- Last gear and output shaft of a micro servo. Heights from the gear below, which takes its downward thrust.
- Driven at −x by an 8-tooth pinion, module 0.3, 25°, shift +0.15, centres 4.5, teeth up to 3.15. That pinion's own wheel tops out at −0.25.
- Upper bearing: 3.94 bore, from 3.70 to 4.30 in the case roof.
- Potentiometer shaft from below: 1.4, round to 1.75, then a flat (1.1 across, toward +x at mid-travel) to its tip at 3.15. It must turn with the gear and take no thrust.
- Fixed stop blocks, 3.20 to 3.70 high, radii 2.45 to 3.94, begin at ±109° from +x. Travel must end at ±95°.
- Horn seat at 5.90: 28-tooth spline, 3.8 over tips, 3.45 at roots, 2.2 long, one tooth at 121°; 1.7 mm screw.
- 0.056 N m worst stall.
- Quantity: 200,000 yearly.

One acetal moulding does gear, shaft, spline and stop, so no joint between them can slip. Wheel, lug and spline draw from the same mould half. For that, the chamfer on the shaft's top edge is only 0.05 mm, flush with the 3.8 mm tooth tips: one of 0.1 mm would narrow the shaft to 3.7 mm right under them, an undercut of 0.05 mm.

- Centres of 4.5 mm give 22 teeth. A 3.0 mm face carries 0.056/0.0033 = 17 N at about 42 MPa in the roots.
- The 3.9 mm shaft runs in the roof, and a 4.5 mm collar under it, with its top at 3.60 when the gear rests on the one below, limits upward float to 0.10 mm.
- The lug is 28° wide, so its flanks meet the blocks at 95°. It is rooted in teeth on +x that never reach the pinion.
- The socket is round first, with three centring ribs, then D-shaped, with two crush ribs on the flat that take up play. With the gear resting on the one below, it clears the shaft's shoulder and tip by 0.25 mm, so thrust goes through the underside instead.
- A 1.4 mm pilot takes the screw, with 1.15 mm of solid plastic between it and the socket.

The part in CadQuery (millimetres):

```python
"""Output gear. Origin: the middle of its underside, drawn 0.05 above the gear below; the stop lug is on +x.
TOWER_ROOF, WHEEL_Z and HORN_Z count from the case's seam, 3.40 under the top of the gear below."""

from math import acos, cos, degrees, pi, radians, sin, sqrt, tan
import cadquery as cq

TOP_H = 4.7
TOWER_H = 3.0
MESHES = [(0.15, 11, 33, 0.1, 1.05, 0.035), (0.15, 11, 41, 0.1, 1.05, 0.035), (0.25, 9, 27, 0.25, 0.95, 0.035), (0.25, 11, 25, 0.25, 1.0, 0.035), (0.3, 8, 22, 0.15, 0.95, 0.025)]
PRESSURE_ANGLE, ROOT_ROOM = 25, 0.05
TOWER_ROOF_T = 0.6
TOWER_ROOF = TOP_H + TOWER_H - TOWER_ROOF_T
END_PLAY = 0.05
LEAD_IN = 0.15
WHEEL_FACE = [0.6, 0.7, 0.9, 1.5, 3.0]  # of the train's five wheels, this gear's last; worst roots in the train at 0.056 N m: acetal 45 MPa, nylon 34; with the centres at their widest, 54 and 40
FIRST_WHEEL_Z = -1.45
WHEEL_GAP = 0.3
WHEEL_Z = [FIRST_WHEEL_Z + sum(WHEEL_FACE[:stage]) + stage * WHEEL_GAP for stage in range(5)]  # undersides of the four compound gears and the output gear
GATE_RADII, GATE_WELL_D, GATE_WELL_DEPTH = [1.6, 1.9, 2.2, 2.0, 2.2], 0.9, 0.2  # three sunk gates under each wheel
SOCKET_PLAY = 0.03
KEY_PRESS = 0.06
LIGHT_PRESS = 0.03
SOCKET_RIB_R = 0.12
SHAFT_D = 3.9
SPLINE_TEETH, SPLINE_TIP_D, SPLINE_ROOT_D, SPLINE_L, SPLINE_LEAD_IN = 28, 3.8, 3.45, 2.2, 0.3
COLLAR_D, SHAFT_PILOT_D, SHAFT_PILOT_DEPTH = 4.5, 1.4, 3.5  # the pilot takes the aircraft's 1.7 mm horn screw
LUG_ANGLE = 28
HORN_Z, HORN_ANGLE = 9.3, 121
POT_SHAFT_D = 1.4
POT_ROUND_L, POT_FLAT, POT_FLAT_L, POT_TIP_ROOM = 1.7, 1.1, 1.4, 0.3  # in the output gear: first the full round, which takes the bending, then the flat


def polar(radius, angle):
    return radius * cos(radians(angle)), radius * sin(radians(angle))


def sector(inner, outer, start, end):
    """A ring sector."""
    middle = (start + end) / 2
    return (
        cq.Workplane("XY")
        .moveTo(*polar(inner, start))
        .lineTo(*polar(outer, start))
        .threePointArc(polar(outer, middle), polar(outer, end))
        .lineTo(*polar(inner, end))
        .threePointArc(polar(inner, middle), polar(inner, start))
        .close()
    )


def tip_radius(module, teeth, shift, addendum):
    return module * (teeth / 2 + addendum + shift)


def involute_gear(module, teeth, shift, addendum, backlash=0.0):
    """A spur gear's section with rounded roots, and a tooth on +x."""
    alpha = radians(PRESSURE_ANGLE)
    base = module * teeth / 2 * cos(alpha)
    tip, root = tip_radius(module, teeth, shift, addendum), module * (teeth / 2 - addendum + shift) - ROOT_ROOM
    foot = max(base, root + 0.22 * module)

    def half_angle(radius):
        roll = acos(min(base / radius, 1))
        return degrees((pi / 2 + 2 * shift * tan(alpha) - backlash / module) / teeth + tan(alpha) - alpha - tan(roll) + roll)

    flank = [(radius, half_angle(radius)) for radius in (foot, 0.6 * foot + 0.4 * tip, tip)]
    pitch = 360 / teeth
    section = cq.Workplane("XY").moveTo(*polar(foot, -flank[0][1]))
    for at in (k * pitch for k in range(teeth)):
        rising = [polar(radius, at - half) for radius, half in flank]
        falling = [polar(radius, at + half) for radius, half in reversed(flank)]
        section = (
            section.threePointArc(rising[1], rising[2])
            .threePointArc(polar(tip, at), falling[0])
            .threePointArc(falling[1], falling[2])
            .threePointArc(polar(root, at + pitch / 2), polar(foot, at + pitch - flank[0][1]))
        )
    return section.close()


def wheel_section(mesh):
    module, _, teeth, shift, addendum, backlash = MESHES[mesh]
    return involute_gear(module, teeth, -shift, addendum, backlash)


def wheel_radius(mesh):
    module, _, teeth, shift, addendum, _ = MESHES[mesh]
    return tip_radius(module, teeth, -shift, addendum)


def gate_places(mesh):
    return [polar(GATE_RADII[mesh], angle) for angle in (60, 180, 300)]


def serration(teeth, root_d, tip_d, z):
    """The section of a spline or straight knurl, with a tooth on +x."""
    tooth = ((root_d / 2, -0.4), (tip_d / 2, -0.1), (tip_d / 2, 0.1), (root_d / 2, 0.4))
    points = [polar(radius, (k + part) * 360 / teeth) for k in range(teeth) for radius, part in tooth]
    return cq.Workplane("XY", origin=(0, 0, z)).polyline(points).close()


def flatted_circle(diameter, across):
    """A D section with its flat toward +x."""
    flat = across - diameter / 2
    half = sqrt(diameter**2 / 4 - flat**2)
    return cq.Workplane("XY").moveTo(flat, half).threePointArc((-diameter / 2, 0), (flat, -half)).close()


collar_top = TOWER_ROOF - END_PLAY - WHEEL_Z[4]
spline_z = HORN_Z - WHEEL_Z[4]
top = spline_z + SPLINE_L
socket_d = POT_SHAFT_D + SOCKET_PLAY
socket_l = POT_ROUND_L + POT_FLAT_L + POT_TIP_ROOM

gear = (
    cq.Workplane("XY")
    .circle(SHAFT_D / 2)
    .extrude(spline_z)
    .faces(">Z")
    .edges()
    .chamfer((SHAFT_D - SPLINE_TIP_D) / 2)  # flush with the spline's tips, so that they draw
)

# Wheel, thrust collar, and the stop lug, which is rooted in the teeth that never mesh
gear = (
    gear.union(wheel_section(4).extrude(WHEEL_FACE[4]))
    .union(cq.Workplane("XY").circle(COLLAR_D / 2).extrude(collar_top))
    .union(sector(SHAFT_D / 2, wheel_radius(4) - END_PLAY, -LUG_ANGLE / 2, LUG_ANGLE / 2).extrude(collar_top))
)

# The 28-tooth sub-micro servo spline, with a tooth under the horn's arm, and its lead-in
lead_in = (
    cq.Workplane("XZ")
    .polyline([(SHAFT_D / 2 - SPLINE_LEAD_IN, top), (SHAFT_D / 2, top - SPLINE_LEAD_IN), (SHAFT_D / 2, top)])
    .close()
    .revolve(360, (0, 0, 0), (0, 1, 0))
)
spline = (
    serration(SPLINE_TEETH, SPLINE_ROOT_D, SPLINE_TIP_D, spline_z)
    .extrude(SPLINE_L)
    .rotate((0, 0, 0), (0, 0, 1), HORN_ANGLE)
    .cut(lead_in)
)
gear = gear.union(spline)

# Pilot for a horn screw
gear = (
    gear.faces(">Z")
    .workplane(origin=(0, 0, top))
    .cskHole(SHAFT_PILOT_D, SHAFT_PILOT_D + 2 * LEAD_IN, 90, depth=SHAFT_PILOT_DEPTH)
)

# Socket for the potentiometer's shaft: round with three centring ribs, then a D with two crush ribs on its flat. It clears the shaft's
# shoulder and tip, so that a push on the horn goes by the underside into the gear below
centring_ribs = (
    cq.Workplane("XY")
    .polarArray((POT_SHAFT_D - LIGHT_PRESS) / 2 + SOCKET_RIB_R, 0, 360, 3)
    .circle(SOCKET_RIB_R)
    .extrude(socket_l)
)
crush_ribs = (
    cq.Workplane("XY")
    .pushPoints([(POT_FLAT - POT_SHAFT_D / 2 - KEY_PRESS + SOCKET_RIB_R, side * POT_SHAFT_D / 4) for side in (-1, 1)])
    .circle(SOCKET_RIB_R)
    .extrude(socket_l)
)
round_socket = cq.Workplane("XY").circle(socket_d / 2).extrude(POT_ROUND_L + POT_TIP_ROOM).cut(centring_ribs)
flat_socket = flatted_circle(socket_d, POT_FLAT + SOCKET_PLAY).extrude(socket_l).cut(centring_ribs).cut(crush_ribs)
gear = (
    gear.cut(round_socket)
    .cut(flat_socket)
    .cut(cq.Workplane(obj=cq.Solid.makeCone(POT_SHAFT_D / 2 + LEAD_IN, POT_SHAFT_D / 2 - LEAD_IN, 3 * LEAD_IN)))
)

# Gate wells
gear = gear.cut(cq.Workplane("XY").pushPoints(gate_places(4)).circle(GATE_WELL_D / 2).extrude(GATE_WELL_DEPTH))

result = gear
```
